Behind the pinion of a motor shaft we need a larger round length that runs in an oil baffle. The baffle's hole is 21 mm, and it sits 28 to 38 mm in front of the motor's mounting face, which is the datum. Keep the gap between 0.5 and 1.5 mm all round.

The shaft has a ground 15.02 mm track up to 32.3 mm. From there a cone, 30° to the axis, narrows into a relief. The teeth are 10.8 mm across their tips, which start at 42.7 mm. The part goes on last, over the teeth, because the shaft seal won't pass it; the seal's housing ends at 18.5 mm. It carries no torque but mustn't creep at 5,000 rpm in hot gear oil. 6,000 a year.

A press fit on the track needs no screw or groove in a highly stressed shaft. The collar is turned from 42CrMo4 bar, and its 15.00 mm seat is ground, which gives 0.02 mm of grip.

It is 19 mm outside, for a 1 mm gap in the baffle, and 16 long, from 25 to 41 mm. So it covers the cone and most of the relief and stops 1.7 mm short of the tooth tips. The front end is bored 11 mm to pass over the 10.8 mm tips. Between the two bores lies a cone that matches the shaft's and stops the collar.

The fit presses with about 53 MPa on 323 mm², so it goes on with some 2.6 kN at a friction of 0.15. The 2 mm wall round the seat then carries about 230 MPa of hoop stress, close to the yield of plain mild steel, which is why it is an alloy steel.

The model, in OpenSCAD:

```openscad
// Pinion collar. Its rear end lies on z = 0, which is 25 mm in front of the motor's mounting face, and z points to the pinion.

$fn = 96;

SEAL = [15, 30, 7];
MODULE = 0.7;
PINION_TEETH = 12;
HELIX = -20;
SHIFT = 0.5;
PINION_NECK_L = 1;
COLLAR_D = 19;
COLLAR_L = 16;
COLLAR_MOUTH = 11;
Z_COLLAR = 25;
RELIEF_R = 11;
CONE_ANGLE = 30;
Z_RELIEF = Z_COLLAR + COLLAR_L + PINION_NECK_L / 2;
PITCH_R = MODULE * PINION_TEETH / cos(HELIX) / 2;
ROOT_R = PITCH_R - MODULE * (1.25 - SHIFT);

WAIST_R = ROOT_R - 0.02;

// The point at that radius of the shaft's cone, which leads the seal on and stops the collar; here z counts from the mounting face.
function on_cone(r) = [r, Z_RELIEF - RELIEF_R * tan(CONE_ANGLE / 2) - (r - WAIST_R) / tan(CONE_ANGLE)];

COLLAR_OUTSIDE = [
    [COLLAR_D / 2 - 1, 0],
    [COLLAR_D / 2, 1],
    [COLLAR_D / 2, COLLAR_L - 0.3],
    [COLLAR_D / 2 - 0.3, COLLAR_L]
];
COLLAR_INSIDE = [
    [COLLAR_MOUTH / 2, COLLAR_L],
    on_cone(COLLAR_MOUTH / 2) - [0, Z_COLLAR],
    on_cone(SEAL[0] / 2) - [0, Z_COLLAR],
    [SEAL[0] / 2, 0.5],
    [SEAL[0] / 2 + 0.3, 0]
];

module collar() {
    rotate_extrude()
        polygon(concat(COLLAR_OUTSIDE, COLLAR_INSIDE));
}

collar();
```
